This piece keeps a drone's plugged-on wing from sliding off. It moves 3.5 mm aft at a thumb's push and releases two hooks together.

x runs aft from the leading edge, z up, in mm. Hooks at x = 30 and 175, z = 2: 9 long, 3 high, each notched 2.5 deep on its aft edge. Posts Ø4.4 at x = 41 and 161.5, z = 2, with shoulders behind; a further pad, Ø3.4, at x = 182. Space between hook shoulder and posts suits 1.5. A spring, 4 outside and 3 inside, sits between you and a stop at x = 59.

Stay below z = −4.8 from x = 61 to 154, and above −9.2. A spar boss begins at x = 185. The thumb end leaves through a slot 4.4 high at x = 0, z = 3, and ends in a button at x = −8.7.

Allow for a 100 N tug on the wing. 1,200 a year.

Everything happens in one plane, so the catch is a flat bar 1.5 mm thick, cut by laser from 7075-T6. No bends or machining are needed, only polished edges so that it slides.

Each hook passes through a slot 3.6 mm high. At rest the slot's aft edge bites 2.45 mm into the hook's notch; after 3.5 mm of travel it clears the hook by about 1 mm. Two slots 8 mm long run on the posts, guide the bar and stop it at both ends.

Between x = 48 and 154 the bar ducks to a strip 3.8 mm high, from −8.8 to −5, under the obstacles. Its end at 181 reaches the pad and still misses the spar boss when pushed.

The tug is 50 N per hook. About 5 mm from the front post's shoulder it bends the bar at some 57 MPa, far below what 7075 bears. A small nose keeps the spring in place, and a tip 4 mm high leaves through the slot.

The part in FreeCAD (millimetres):

```python
"""Wing catch. A bar that slides along the chord and takes both hooks; its tip carries the button. It ducks under the obstacles from x = 61 to 154.
Drawn flat: y here is the aircraft's z, up, and the thickness lies about z = 0."""

import math

import FreeCAD as App
import Part
from FreeCAD import Vector

CHORD = 288
ROOT = (0, CHORD, 3, -13)
HOOKS_X = (30, 175)
HOOK_Z = 2
HOOK = (9, 3)
HOOK_NOTCH = 2.5
BAR_T = 1.5
BAR_TRAVEL = 3.5
BAR_POSTS = (41, 161.5)
BAR_DUCK = (48, 154.2)
BAR_TIP = -8.7
BAR_END = 181


def outline(points):
    """A flat face through (u, v) or (u, v, corner radius)."""
    corners = []
    for i, p in enumerate(points):
        here = Vector(p[0], p[1], 0)
        if len(p) < 3 or not p[2]:
            corners.append((here,))
            continue
        r = p[2]
        before, after = points[i - 1], points[(i + 1) % len(points)]
        back = Vector(before[0], before[1], 0) - here
        ahead = Vector(after[0], after[1], 0) - here
        back.normalize()
        ahead.normalize()
        half = back.getAngle(ahead) / 2
        inward = back + ahead
        inward.normalize()
        reach = r / math.tan(half)
        corners.append((here + back * reach, here + inward * (r / math.sin(half) - r), here + ahead * reach))

    edges = []
    for i, corner in enumerate(corners):
        edges.append(Part.LineSegment(corners[i - 1][-1], corner[0]).toShape())
        if len(corner) == 3:
            edges.append(Part.Arc(*corner).toShape())
    return Part.Face(Part.Wire(edges))


def prism(face, a, b):
    """A flat face drawn out from a to b along z."""
    return face.translated(Vector(0, 0, a)).extrude(Vector(0, 0, b - a))


def slot(u, v, length, width):
    """A round-ended slot along u."""
    r, reach = width / 2, (length - width) / 2
    a, b = Vector(u - reach, v - r, 0), Vector(u + reach, v - r, 0)
    c, d = Vector(u + reach, v + r, 0), Vector(u - reach, v + r, 0)
    return Part.Face(Part.Wire([
        Part.LineSegment(a, b).toShape(),
        Part.Arc(b, Vector(u + reach + r, v, 0), c).toShape(),
        Part.LineSegment(c, d).toShape(),
        Part.Arc(d, Vector(u - reach - r, v, 0), a).toShape(),
    ]))


z, tip, (down, up) = HOOK_Z, ROOT[2], BAR_DUCK
bar = prism(outline([(BAR_TIP, tip - 2, 0.5), (9, tip - 2, 1), (14, -2.6, 1), (down - 4, -8.8, 2), (BAR_END, -8.8, 1), (BAR_END, 7.5, 1), (up, 7.5, 1), (up, -5, 1), (down, -5, 1),
                     (down, z - 1.2), (down + 3, z - 1.2, 0.5), (down + 3, z + 1.2, 0.5), (down, z + 1.2), (down, 7.5, 1), (14, 7.5, 1), (9, tip + 2, 1), (BAR_TIP, tip + 2, 0.5)]), -BAR_T / 2, BAR_T / 2)
for x in HOOKS_X:
    x0 = x - HOOK[0] / 2 - BAR_TRAVEL - 0.3
    x1 = x + HOOK[0] / 2 - HOOK_NOTCH + 0.05
    bar = bar.cut(Part.makeBox(x1 - x0, 3.6, 4, Vector(x0, z - 1.8, -2)))
for x in BAR_POSTS:
    bar = bar.cut(prism(slot(x - BAR_TRAVEL / 2, z, 4.5 + BAR_TRAVEL, 4.6), -2, 2))

result = bar
Part.show(result)
```
